The foot of a counter-mounted robot. It ties the robot's column to a bar's steel frame and closes the torso from below against water. Positions in mm, x to the right, y to the rear, from the torso's centre.

- Column: square tube 100 x 100 x 5 at (0, 60), bringing up to 170 N m in any direction.
- Two stop-button posts, 50 mm channels with outer faces at x = ±244, y = 116; 250 N may push 118 mm above the plate.
- M10 bolts come up through the frame at (±80, -20), (±80, 140), (±300, 11) and (±130, -150).
- M4 screws come from above for the skirt at (±266, -17), (±136, -246), (±258, 161) and (±165, 260), the port panel at (±86, 248), and earth leads at (-120, 200) and (-160, 170).
- Room: 750 mm across.
- 120 a year.

Column and posts want a weldable plate, and the outline is flat, so this is S235 steel cut by laser. The threads are drilled and tapped in a jig, and the plate is powder coated after welding. For that the threads are plugged, and a spot of 12 mm is masked round each of the two earth threads: the supplies' earth runs through the plate from one lead to the other, and needs bare steel under both.

It is a plain disc of 650 mm, centred at (0, 11). That leaves 20 mm of plate outside the M10 threads at x = ±300 and covers every skirt screw. Its only openings are the threads, which the screws fill, so nothing comes in from below.

The thickness is 8 mm. With 170 N m on bolts 160 mm apart, one pair pulls with about 1,060 N. Acting 30 mm from the column's wall, over a width of 160 mm, this bends the plate with about 19 MPa. Along a diagonal the bolts stand 226 mm apart and a single one pulls, with about 750 N. Acting 47 mm from the column's rounded corner, over a width of 94 mm, it bends the plate with about 35 MPa, still far below the steel's 235 MPa. The thickness also gives an M10 thread five turns, so no nuts are needed inside the closed torso. The M4 threads are cut straight into the plate too.

The model, in build123d:

```python
"""Base plate. Heights count from the counter's top: the plate lies from z = -60 to -52."""

import math
from types import SimpleNamespace as Sizes
from build123d import *

COUNTER, BASE_D, BASE_T = 60, 650, 8  # the base lies under the counter
PARTING = 90
BELL_ROWS = [(-278, -60, 300, -60, 266), (-250, 45, 295, 45, 266), (-220, 150, 288, 150, 260), (-187, 255, 280, 255, 245), (-146, 360, 272, 360, 218),
             (-106, 445, 266, 462, 185), (-65, 522, 261, 560, 141), (-22, 590, 258, 647, 93)]
BELL_FULL = (2.15, 1.9)
FOOT_RIM = 18
PORT_Y = 262
COLUMN_Y = 60
FOOT_Z = BASE_T - COUNTER


def polar(r, degrees):
    return r * math.cos(math.radians(degrees)), r * math.sin(math.radians(degrees))


def circle_of(pcd, count, start=0):
    return [polar(pcd / 2, start + 360 * k / count) for k in range(count)]


def chamfered(points):
    """The corners of an outline, with two in the place of each whose third number is negative."""
    out = []
    for before, p, after in zip(points[-1:] + points[:-1], points, points[1:] + points[:1]):
        cut = -p[2] if len(p) > 2 and p[2] < 0 else 0
        out += [tuple(p[i] + (q[i] - p[i]) * cut / math.dist(p[:2], q[:2]) for i in (0, 1)) for q in (before, after)] if cut else [p]
    return out


def profile(points, plane=Plane.XY):
    """A closed outline; a third number rounds that corner, or chamfers it if it is negative."""
    points = chamfered(points)
    face = Face(Wire.make_polygon([(p[0], p[1], 0) for p in points]))
    for p in points:
        if len(p) > 2:
            face = face.fillet_2d(p[2], [min(face.vertices(), key=lambda v: math.hypot(v.X - p[0], v.Y - p[1]))])
    return face.moved(plane.location)


def half_section(points):
    """The sketch of a round piece: (radius, z)."""
    return profile(points, Plane.XZ)


def place(origin, z, x=None):
    return Plane(origin, x_dir=x, z_dir=z).location


CLEARANCE = {2: 2.4, 3: 3.4, 4: 4.5, 5: 5.5, 6: 6.6}
PITCH = {2: 0.4, 3: 0.5, 4: 0.7, 5: 0.8, 6: 1, 8: 1, 10: 1.5, 12: 1, 14: 1, 22: 1.5}
HEAD = {2: 3.8, 3: 5.5, 4: 7, 5: 8.5, 6: 10}
DOWN = (0, 0, -1)


def holes(kind, d, spots, depth, along=DOWN, through=True, sink=0, head=None):
    """Like holes. kind: plain, reamed, tapped, or clear for a screw of size d. sink: the depth of a counterbore for the head, or negative for a countersink."""
    return [Sizes(kind=kind, d=CLEARANCE[d] if kind == "clear" else d, screw=d, at=tuple(at), along=tuple(along), depth=depth, through=through, sink=sink,
                  head=sink > 0 and (head or HEAD[d] + 0.5)) for at in spots]


def on(z, spots):
    return [(*p, z) for p in spots]


def cutters(hole_list):
    """The solids that the holes take away. A blind thread is drilled three pitches deeper."""
    out = []
    for h in hole_list:
        r, lead = h.d / 2, 1 if h.through else 0.5
        top = [(h.head / 2, -lead), (h.head / 2, h.sink), (r, h.sink)] if h.sink > 0 else [(r, -lead)]
        if h.sink < 0:
            top = [(1.12 * h.screw + lead, -lead), (r, 1.12 * h.screw - r)]
        end = [(r, h.depth + 0.3 * h.through), (0, h.depth + (0.3 if h.through else 0.6 * r))]
        if h.kind == "tapped" and not h.through:
            core, deep = r - PITCH[h.d] / 2, h.depth + 3 * PITCH[h.d]
            end = [(r, h.depth), (core, h.depth), (core, deep), (0, deep + 0.6 * core)]
        out.append(Solid.revolve(half_section([(0, -lead), *top, *end]), 360, Axis.Z).moved(place(h.at, h.along)))
    return out


def foot_screws(way):
    y0, _, y1, _, half = BELL_ROWS[0]
    deep, n = ((y1 - PARTING) if way > 0 else (PARTING - y0)), BELL_FULL[way > 0]
    spots = [polar(1, angle) for angle in ((15, 62) if way < 0 else (20, 52))]
    return [(s * (half + FOOT_RIM / 2) * x ** (2 / n), PARTING + way * (deep + FOOT_RIM / 2) * y ** (2 / n)) for x, y in spots for s in (-1, 1)]


def plate(outline, z, t, openings=(), hole_list=()):
    with BuildPart() as piece:
        extrude(outline.moved(Pos(0, 0, z)), t, (0, 0, 1))
        if openings:
            extrude([opening.moved(Pos(0, 0, z)) for opening in openings], t, (0, 0, 1), mode=Mode.SUBTRACT)
        if hole_list:
            add(cutters(hole_list), mode=Mode.SUBTRACT)
    return piece.part


def disc(d, at=(0, 0)):
    return Face(Wire.make_circle(d / 2)).moved(Pos(*at))


BASE_Y, PORT_FEET, EARTH_STUDS = 11, [(-86, PORT_Y - 14), (86, PORT_Y - 14)], [(-120, 200), (-160, 170)]
BAR_BOLTS = [(x, BASE_Y + y) for x, y in circle_of(600, 2, 180)] + [(-130, -150), (130, -150)]  # M10, from below through the bar's frame
COLUMN_BOLTS = [(x, COLUMN_Y + y) for y in (-80, 80) for x in (-80, 80)]  # likewise: they lead the arms' moment from the column's foot into that frame


def base_plate():
    """It closes the torso from below: every lead comes in through the port panel."""
    tapped = [*foot_screws(-1), *foot_screws(1), *PORT_FEET, *EARTH_STUDS]
    return disc(BASE_D, (0, BASE_Y)), -COUNTER, BASE_T, [], [*holes("tapped", 4, on(FOOT_Z, tapped), BASE_T), *holes("tapped", 10, on(FOOT_Z, BAR_BOLTS + COLUMN_BOLTS), BASE_T)]


result = plate(*base_plate())
```
